An electrical cabinet needs a door, 300 a year, that keeps plastic dust out and carries the main isolator, 0.2 kg, with an 8 mm shaft and four M4 screws on a 48 mm square. The opening is 354 mm wide and 615 mm high, and 8 mm pivot pins at its top and bottom stand 159.5 mm to the hinge side of its centreline and 11 mm behind the door's outer face. Measured from the upper edge and the centreline, the isolator sits 119 mm down in the middle, and a quarter-turn latch with a 22 mm barrel 314 mm down and 124 mm to the other side; the frame behind has foam 6 mm thick, except on the hinge side, on a seat 32 mm behind the outer face.

A rim that presses into the foam seals better than a flat sheet, and stiffens the door as well. I fold a pan from 2 mm DC01, with all four edges turned back to a depth of 28 mm. Shut, the rim lies 4 mm from the seat and squeezes the 6 mm foam by a third.

The pan is 347 mm wide and 608 mm high. That leaves 3.5 mm at each side (foam closes the hinge side), and a little over 3 mm above and below for washers on the pivots. The pivot holes, 8.2 mm, go through the top and bottom edges. They are drilled in line after folding, since two separate bends would not keep them on one axis.

The face has a 12 mm hole for the isolator's shaft with four 4.5 mm holes round it, and a 22.5 mm hole for the latch. Powder coating protects the sheet, and the earth stud welded to its inside is masked to stay bare.

The model, in OpenSCAD:

```openscad
// Door. A pan; z = 0 is the outer face, y = 0 the cabinet's eave, 52 mm above the opening's upper edge.

$fn = 96;
eps = 0.01;

BEND_RELIEF = 0.5;  // the corners are welded shut and dressed
MITRE_GAP = 0.4;
DOOR_HALF = 173.5;  // heights count down the door from the eave
DOOR_DEEP = 28;
DOOR_TOP = -55.5;
SILL = -667;
DOOR_T = 2;
DOOR_PIVOT = [159.5, -11];
DOOR_EYE = 8.2;
SPINDLE_HOLE = 12;
DOOR_BOTTOM = SILL + 3.2;  // on two washers
ISOLATOR_AT = [0, -171];
ISOLATOR_HOLES = 48;
LATCH_AT = [-124, -366];
PANEL_HOLE = 22.5;  // for 22 devices, IEC 60947-5-1
CLEAR_4 = 4.5;
SIDES = [-1, 1];

r = 2 * DOOR_T;
shoulder = DOOR_T + BEND_RELIEF - MITRE_GAP / 2;
face = [2 * (DOOR_HALF - r), DOOR_TOP - DOOR_BOTTOM - 2 * r];
middle = (DOOR_TOP + DOOR_BOTTOM) / 2;

function arc(radius, from, to, steps = 24) =
    [for (i = [0 : steps])
        let (a = from + (to - from) * i / steps)
        [radius * cos(a), radius * sin(a) - r]];

// A bend of inside radius DOOR_T and its leaf, centred on an edge along x and folded down on the +y side; shoulder widens the leaf.
module flange(length) {
    half = length / 2;
    wide = half + shoulder;
    intersection() {
        rotate([90, 0, 90])
            linear_extrude(2 * wide + 2, center = true)
                polygon(concat(
                    [[-eps, 0]],
                    arc(r, 90, 0),
                    [[r, -DOOR_DEEP], [DOOR_T, -DOOR_DEEP]],
                    arc(DOOR_T, 0, 90),
                    [[-eps, -DOOR_T]]
                ));
        rotate([90, 0, 0])
            linear_extrude(4 * r, center = true)
                polygon([
                    [-half, 1], [-half, -r], [-wide, -r - DOOR_T], [-wide, -DOOR_DEEP - 1],
                    [wide, -DOOR_DEEP - 1], [wide, -r - DOOR_T], [half, -r], [half, 1]
                ]);
    }
}

module drill(d, depth) {
    translate([0, 0, -depth - eps])
        cylinder(d = d, h = depth + 2 * eps);
}

module pan() {
    translate([-face[0] / 2, middle - face[1] / 2, -DOOR_T])
        cube([face[0], face[1], DOOR_T]);
    translate([0, middle, 0])
        for (turn = [0, 180]) {
            rotate([0, 0, turn])
                translate([0, face[1] / 2, 0])
                    flange(face[0] - 2 * BEND_RELIEF);
            rotate([0, 0, turn + 90])
                translate([0, face[0] / 2, 0])
                    flange(face[1] - 2 * BEND_RELIEF);
        }
}

difference() {
    pan();

    // pivot eyes
    translate([DOOR_PIVOT[0], DOOR_TOP, DOOR_PIVOT[1]])
        rotate([-90, 0, 0])
            drill(DOOR_EYE, DOOR_T);
    translate([DOOR_PIVOT[0], DOOR_BOTTOM, DOOR_PIVOT[1]])
        rotate([90, 0, 0])
            drill(DOOR_EYE, DOOR_T);

    // latch
    translate(LATCH_AT)
        drill(PANEL_HOLE, DOOR_T);

    // isolator
    translate(ISOLATOR_AT) {
        drill(SPINDLE_HOLE, DOOR_T);
        for (i = SIDES, j = SIDES)
            translate([i * ISOLATOR_HOLES / 2, j * ISOLATOR_HOLES / 2])
                drill(CLEAR_4, DOOR_T);
    }
}
```
